An upright steel rod at the rear left of a lab instrument carries glassware clamps. Design what holds it. Heights are above the bench.

- Rod: 14 mm across, 600 mm long, chamfered 0.8 mm at its ends. It must lift out without tools and is locked from the front by a knob screw, M6 with 9 mm of thread.
- Mounting wall: upright, 14 mm to the right of the rod's axis. It has two M4 nuts at 50 and 165 mm, 6 mm in front of the axis. The nuts can't be reached from inside.
- Load: 45 N backward on the rod at 617 mm.
- A lid begins at 222 mm; stay below it.
- Spilled liquid must not collect around the rod.
- 400 a year.

Leverage decides the length: the two screws share 45 x 509 / 115 + 45 / 2 = 222 N at the upper one, easy for M4. I mill the holder from 28 mm square 6061 bar, 190 mm long, so the rod is guided at two points far apart.

The 14.1 mm bore runs through a 27 mm head and ends blind in a 7 mm floor. The rod's chamfered end rests on the drill's cone, above a 6 mm drain. That end closes the cone all round, so with the drain alone a ring of liquid up to 4.5 mm deep would stay around the rod. A slot 8 mm wide therefore runs through the floor, 13 mm in from the front, past the rod's edge and into the drain. The pocket's 8 mm cutter makes it, after the bore. A 3 mm hole wouldn't do: surface tension holds about 10 mm of water in it, and the floor is only 7 mm thick. Just a film stays in the 0.05 mm gap, as it does in the head. The load presses the rod's foot forward with 45 x 408 / 185 = 99 N, onto the slot's two edges, which a 14 mm rod can't pass.

Between head and floor, a pocket 20 mm wide and 23 mm deep is open to the front. It leaves side walls of 4 mm and a back of 5 mm. Bending is worst at the upper screw, where the holes leave a section modulus of 930 mm³: at most 45 x 452 / 930 = 22 MPa, if the holder takes the rod's whole moment there. 6061-T6 yields at 240 MPa or more. The mounting screws sit in this pocket. Holes of 8.5 mm in the outer wall let them and their key in from the side, before the rod is fitted. An M6 thread in the head's front takes the knob.

The model, in CadQuery:

```python
"""Left rod holder. The origin is on the rod's axis at the holder's foot, 19 mm above the bench; x runs to the right, y to the rear."""

import math
import cadquery as cq

CLEAR = {2: 2.4, 3: 3.4, 4: 4.5}
ROD_D = 14
HOLDER = 28
HOLDER_H = 190
HOLDER_POCKET, HOLDER_FLOOR, HOLDER_HEAD, KNOB_Z = (20, 23), 7, 27, 176
HOLDER_SEAM, HOLDER_SEAM_Z = 2, 187  # a slit across the front of the head
ROD_SEAT, ROD_DRAIN = 2.5, 6  # the rod stands in a blind bore, with a drain under its end
DRAIN_SLOT = (8, 13)  # width, and depth from the front; it passes the rod's edge, which closes the cone all round
HOLDER_SCREW_Y, HOLDER_SCREW_Z = -6, (31, 146)

ROD_BORE, ROD_CHAMFER, KEY_HOLE = ROD_D + 0.1, 0.8, 8.5
DRILL_SLOPE = math.tan(math.radians(31))  # the rod's edge rests on the cone that the drill leaves
ROD_BORE_END = ROD_SEAT + (ROD_BORE / 2 - ROD_D / 2 + ROD_CHAMFER) * DRILL_SLOPE

h = HOLDER / 2


def front():
    """Sketched as x, z on the front face; it faces -y."""
    return cq.Workplane("XZ", origin=(0, -h, 0))


pocket_top = HOLDER_H - HOLDER_HEAD
pocket = (
    front()
    .center(0, (HOLDER_FLOOR + pocket_top) / 2)
    .rect(HOLDER_POCKET[0], pocket_top - HOLDER_FLOOR)
    .extrude(-HOLDER_POCKET[1])
    .edges("|Y")
    .fillet(4.5)
)
seam = (
    front()
    .center(0, HOLDER_SEAM_Z)
    .slot2D(HOLDER_POCKET[0] + HOLDER_SEAM, HOLDER_SEAM)
    .extrude(-HOLDER_SEAM)
)
rod_bore = (
    cq.Workplane("XZ")
    .polyline([
        (0, ROD_BORE_END - ROD_BORE / 2 * DRILL_SLOPE),
        (ROD_BORE / 2, ROD_BORE_END),
        (ROD_BORE / 2, HOLDER_H),
        (0, HOLDER_H),
    ])
    .close()
    .revolve(360, (0, 0), (0, 1))
)
drain = cq.Workplane("XY").circle(ROD_DRAIN / 2).extrude(ROD_SEAT)
drain_slot = (
    front()
    .center(0, HOLDER_FLOOR / 2)
    .rect(DRAIN_SLOT[0], HOLDER_FLOOR)
    .extrude(-DRAIN_SLOT[1])
)
knob_hole = front().center(0, KNOB_Z).circle(6 / 2).extrude(-h)

screws = [(HOLDER_SCREW_Y, z) for z in HOLDER_SCREW_Z]
screw_holes = cq.Workplane("YZ").pushPoints(screws).circle(CLEAR[4] / 2).extrude(h)
key_holes = cq.Workplane("YZ").pushPoints(screws).circle(KEY_HOLE / 2).extrude(-h)

holder = (
    cq.Workplane("XY")
    .rect(HOLDER, HOLDER)
    .extrude(HOLDER_H)
    .cut(pocket)
    .cut(seam)
    .cut(rod_bore)
    .cut(drain)
    .cut(drain_slot)
    .cut(knob_hole)
    .cut(screw_holes)
    .cut(key_holes)
)

result = holder
```
